This is the outer plate of a gel sandwich: the gel is cast against it, and the user watches the dye through it.

- Format: 100 mm wide and 105 mm high, to suit existing casting gear.
- Spacers 8.5 mm wide support it along both side edges; the 83 mm between them is free.
- While the gel is liquid it presses with up to 105 mm of head. The gel, as thin as 0.75 mm, must not bulge by more than 0.05 mm.
- Spring clamps press it 5 mm in from each side edge, 37 N a side.
- Flat, smooth and clear; it must release the gel, and is handled with bare fingers.
- Washed after every run.
- Make 6,000 a year.

Float glass is flat, clear, cheap and easily washed, and it lets go of the gel. The plate is a plain rectangle, scored and broken from sheet, then ground to 100 × 105 mm so that the edges are safe to handle.

Only the thickness is open, and the liquid gel decides it. At the foot the pressure is about 1 kPa over an 83 mm span. Taken as a strip supported at both sides, 2 mm glass bows 0.013 mm. Glass of 1 mm would bow eight times as much, about 0.1 mm, which is twice the limit.

The clamps don't add to this, because they press over the spacers. Thicker glass would only add weight.

The part in build123d (millimetres):

```python
"""Glass plate."""

from build123d import *

PLATE_W = 100
PLATE_H = 105
GLASS_T = 2

with BuildPart() as plate:
    Box(PLATE_W, PLATE_H, GLASS_T, align=(Align.CENTER, Align.MIN, Align.MIN))

result = plate.part
```
